A 7 kg telescope tube is clamped to its mount by a bar along its side. The bar joins two round castings at the tube's ends, 238 mm across, each with one M5 clearance hole facing the bar; the holes are 293 mm apart.

The mount's saddle takes the standard dovetail: 44 mm wide at the back, flanks leaning in 15 degrees. The back lies 140 mm from the tube's axis, and the saddle's walls stand 12 mm up from it. The tube balances with the mount's axis 82 mm ahead of the rear hole. It must slide forward out of the saddle, but go back no more than 15 mm from balance; the saddle's edge beside the lower flank is 48 mm ahead of the mount's axis. The tube's weight pulls 140 mm out from the saddle's floor. Outdoor use; 4,000 a year.

One section serves the whole length, so this is an extrusion in 6063-T6, sawn to 325 mm, drilled and anodised black. That covers both holes with metal to spare at each end.

The dovetail is 13 mm deep, and a 37 mm wide neck carries it to the castings. The neck keeps the saddle's walls 9 mm clear of them. The side towards the tube is made of flats that follow the 119 mm radius, so the bar seats without rocking. Seventy newtons at 140 mm is 10 N m, or about 220 N at the dovetail's edges, which a solid section takes easily.

The rear M5 hole goes right through and is countersunk in the back, so the head slides through the saddle. The front one is tapped 13 mm deep from the tube's side. A tapped M4 hole in the lower flank, 66.5 mm ahead of the mount's axis, takes a screw whose 7 mm head meets the saddle after 15 mm.

CAD program (CadQuery, mm):

```python
"""Rail."""

import math
import cadquery as cq

PITCH = {3: 0.5, 4: 0.7, 5: 0.8, 6: 1, 8: 1.25, 12: 1.75}
RAIL_W = 44
RAIL_FLANK = 15
RAIL_X = 140
RAIL_ENDS = (-105, 220)
STOP_SCREW_X = 133.5
STOP_SCREW_Z = 66.5
CELL_R = 119
TUBE_SEAT = 23
TUBE_ENDS = (-93, 222)
FRONT_RIM, REAR_RIM = TUBE_ENDS[1] - TUBE_SEAT, TUBE_ENDS[0] + TUBE_SEAT
TUBE_SCREWS = (REAR_RIM - 12, FRONT_RIM + 12)


def tan(angle):
    return math.tan(math.radians(angle))


def turned(points):
    """A profile of (r, z) revolved about z."""
    return cq.Workplane("XZ").polyline(points).close().revolve(360, (0, 0, 0), (0, 1, 0))


def sink_d(clearance):
    return 2.24 * int(clearance)


def blind_hole(d, depth, origin, outward):
    """A threaded blind hole with its core drilled deeper, entering against outward."""
    core, floor = (d - PITCH[d]) / 2, -depth - 3 * PITCH[d]
    tool = turned([
        (0, 0.5), (d / 2, 0.5), (d / 2, -depth),
        (core, -depth), (core, floor), (0, floor - 0.6 * core),
    ])
    place = cq.Plane(origin=origin, xDir=(0, 0, 1), normal=outward).location
    return cq.Workplane(obj=tool.val().moved(place))


RAIL_HALF = [(CELL_R, 5), (118.35, 13), (117.6, 18.5), (127, RAIL_W / 2 - 13 * tan(RAIL_FLANK)), (RAIL_X, RAIL_W / 2)]
RAIL = RAIL_HALF + [(x, -y) for x, y in RAIL_HALF[::-1]]
STOP_SCREW = (STOP_SCREW_X, (RAIL_X - STOP_SCREW_X) * tan(RAIL_FLANK) - RAIL_W / 2, STOP_SCREW_Z)
STOP_SCREW_OUT = (-math.sin(math.radians(RAIL_FLANK)), -math.cos(math.radians(RAIL_FLANK)), 0)

rail = (
    cq.Workplane("XY", origin=(0, 0, RAIL_ENDS[0]))
    .polyline(RAIL)
    .close()
    .extrude(RAIL_ENDS[1] - RAIL_ENDS[0])
)
rail = (
    rail.copyWorkplane(cq.Workplane("YZ", origin=(RAIL_X, 0, 0)))
    .pushPoints([(0, TUBE_SCREWS[0])])
    .cskHole(5.5, sink_d(5.5), 90)
)
rail = rail.cut(blind_hole(5, 13, (CELL_R, 0, TUBE_SCREWS[1]), (-1, 0, 0)))
rail = rail.cut(blind_hole(4, 9.5, STOP_SCREW, STOP_SCREW_OUT))

result = rail
```
